We need 3,000 caps a year, two per valve body, to close the ends of a spool bore and carry the springs that centre the spool.

Datum: the faced seat on the body, z outwards. The body has an M36 × 1.5 thread, 16.5 mm deep, and at its mouth a recess of 42.6 mm, 2 mm deep, with an O-ring of 37 × 2.5 mm. The seat is 49 mm across.

Two nested springs, the outer one 27 mm across, stand on a loose washer whose outer face rests at z = −21. They must be 34.5 mm long there, and push with up to 1.2 kN. The washer is 33.8 mm across and must be stopped after 8 mm of outward travel.

Oil in the chamber pulses from zero to 34 MPa. The outside meets mud and a spanner.

Pulsing pressure makes this a fatigue part, so it is alloy steel 42CrMo4, turned from bar, with a milled 36 mm hexagon, and painted.

The nose reaches in to z = −13 and is the washer's stop. A 28 mm pocket guides the outer spring with 0.5 mm a side. Its floor at z = 13.5 gives the springs their 34.5 mm and leaves an end wall of 6.5 mm. The floor's corner has a 0.5 mm radius, as much as the spring's edge allows.

A 47 mm flange closes the O-ring's recess and seats on the body. Behind it a relief of 33.6 mm lets the thread run out. This is the thinnest section, with 2.8 mm of wall. Oil on the pocket and under the flange pulls it with 39 kN: over 271 mm² that is 145 MPa, before tightening. At a sharp corner of the relief the pulsing pull could start a crack that lets the cap's end fly off, so both corners have a radius of 0.8 mm, which clears the O-ring.

The model, in OpenSCAD:

```openscad
// Spool cap.

$fn = 96;

M36F = [36, 1.5];
CAP_X = 97;
CAP_AF = 36;
CAP_FLANGE_D = 47;
CAP_FLANGE_T = 6;
CAP_H = 20;
SPOOL_END = 72;
SPOOL_STROKE = 8;
CHECK_HEAD = 2;
SPOOL_WASHER = [12, 33.8, 2];
WASHER_X = SPOOL_END + CHECK_HEAD;  // the centring springs hold each washer on a shoulder until the spool lifts it
CENTRING_SPRING = [4, 27, 3.5, 39.8, 34.5];

CENTRING_X = WASHER_X + SPOOL_WASHER[2];
CAP_NOSE = CENTRING_X + SPOOL_STROKE - CAP_X;
CAP_BORE = [28, CENTRING_X + CENTRING_SPRING[4] - CAP_X];
CAP_ROUND = 0.5;
CAP_CORNER_D = CAP_AF / cos(30);
NOSE_CHAMFER = 1;
HEX_CHAMFER = 2;
RELIEF_ROUND = 0.8;  // at both corners of the thread relief, against fatigue

eps = 0.01;

// points of a quarter arc or any other, from angle a to angle b
function arc(centre, r, a, b, steps = 24) =
    [for (i = [0 : steps]) let (t = a + (b - a) * i / steps) centre + r * [cos(t), sin(t)]];

// threaded nose, thread relief and flange
SPOOL_CAP = concat(
    [
        [0, CAP_NOSE],
        [M36F[0] / 2 - NOSE_CHAMFER, CAP_NOSE],
        [M36F[0] / 2, CAP_NOSE + NOSE_CHAMFER],
        [M36F[0] / 2, -3]
    ],
    arc([33.6 / 2 + RELIEF_ROUND, -3 + RELIEF_ROUND], RELIEF_ROUND, 270, 180),
    arc([33.6 / 2 + RELIEF_ROUND, -RELIEF_ROUND], RELIEF_ROUND, 180, 90),
    [
        [CAP_FLANGE_D / 2, 0],
        [CAP_FLANGE_D / 2, CAP_FLANGE_T],
        [0, CAP_FLANGE_T]
    ]
);

module body() {
    rotate_extrude() polygon(SPOOL_CAP);
}

// hexagon, its corners chamfered by a 45 degree cone
module hexagon() {
    hex_h = CAP_H - CAP_FLANGE_T + eps;  // sunk into the flange by eps
    top_r = CAP_CORNER_D / 2 - HEX_CHAMFER;
    translate([0, 0, CAP_H - hex_h])
        intersection() {
            cylinder(h = hex_h, d = CAP_CORNER_D, $fn = 6);
            cylinder(h = hex_h, r1 = top_r + hex_h, r2 = top_r);
        }
}

// spring bore, rounded at its blind end
module bore() {
    rotate_extrude()
        polygon(concat(
            [[0, CAP_NOSE - eps], [CAP_BORE[0] / 2, CAP_NOSE - eps]],
            arc([CAP_BORE[0] / 2 - CAP_ROUND, CAP_BORE[1] - CAP_ROUND], CAP_ROUND, 0, 90),
            [[0, CAP_BORE[1]]]
        ));
}

difference() {
    union() {
        body();
        hexagon();
    }
    bore();
}
```
